A robot gripper closes by a lead screw that stands between two cheeks. Its lower end has a ball bearing that takes all thrust; please give the upper end its support.

Heights are from the cheeks' top, along the screw's axis. The cheeks are 13.4 mm apart inside and 25 mm outside. Across both runs a notch 8 mm wide and 3 mm deep, with an M2.5 thread in each floor, 9.2 mm from the axis. The screw's journal is 3.96 mm thick and reaches from 4.2 to 0.5 mm below the top. The nut rises to 4.5 mm below the top when the gripper is open.

If one finger alone bears the load, the nut pushes the screw sideways with up to 140 N. The screw turns at 1,125 rpm at most, in short strokes, with grease. Nothing may stand above the cheeks. Quantity: 200 a year.

A separate bush or ball bearing has little room in a bar 8 mm wide, so the bar is its own bearing. It is milled from phosphor bronze, with a plain 4 mm hole for the journal.

Even if the bridge took all 140 N, the pressure would be 140 / (3.96 × 3.2) = 11 MPa, which greased bronze stands in short strokes at 0.23 m/s.

The bar fills the notches, 3 mm deep, and a tenon reaches 1 mm further down between the cheeks. The tenon is 0.05 mm shorter than the gap, so it centres the hole along the bar, while the notch does so across it. It also lengthens the bearing. It can't go deeper, because the open nut stops only 0.5 mm below it.

Two countersunk screws hold the bar flush with the top and tie the cheeks together.

The model, in CadQuery:

```python
"""Screw bridge. The lead screw's upper bearing; it is let into both cheeks, and its top is z = 0."""

import cadquery as cq

SLIDE = 0.05  # play of a pilot, off the shaft
GRIP_CHEEK_Y = 12.5
WHEEL_W, BAR_T, BAR_PLAY = 7, 3, 0.2
GRIP_SLOT = WHEEL_W / 2 + BAR_T + BAR_PLAY  # half the room between the cheeks
JOURNAL = 4
BRIDGE_WIDE, BRIDGE_T, BRIDGE_TENON = 8, 3, 1
GRIP_SCREW = 2.5
GRIP_SCREW_Y = 9.2
CLEAR = {2: 2.4, 2.5: 2.9, 3: 3.4, 4: 4.5, 5: 5.5, 6: 6.6, 8: 9, 12: 13.5}
SUNK_HEAD = {2.5: (5.6, 1.5), 3: (6.72, 2), 4: (8.96, 2.5)}  # ISO 10642

BRIDGE_SCREWS = [(0, y * GRIP_SCREW_Y) for y in (1, -1)]

bridge = (
    cq.Workplane("XY")
    .rect(BRIDGE_WIDE - SLIDE, 2 * GRIP_CHEEK_Y)
    .extrude(-BRIDGE_T)
    .faces(">Z")
    .workplane(origin=(0, 0, 0))
    .rect(BRIDGE_WIDE - SLIDE, 2 * GRIP_SLOT - SLIDE)
    .extrude(-(BRIDGE_T + BRIDGE_TENON))
    .faces(">Z")
    .workplane(origin=(0, 0, 0))
    .hole(JOURNAL)
    .faces(">Z")
    .workplane(origin=(0, 0, 0))
    .pushPoints(BRIDGE_SCREWS)
    .cskHole(CLEAR[GRIP_SCREW], SUNK_HEAD[GRIP_SCREW][0], 90)
)

result = bridge
```
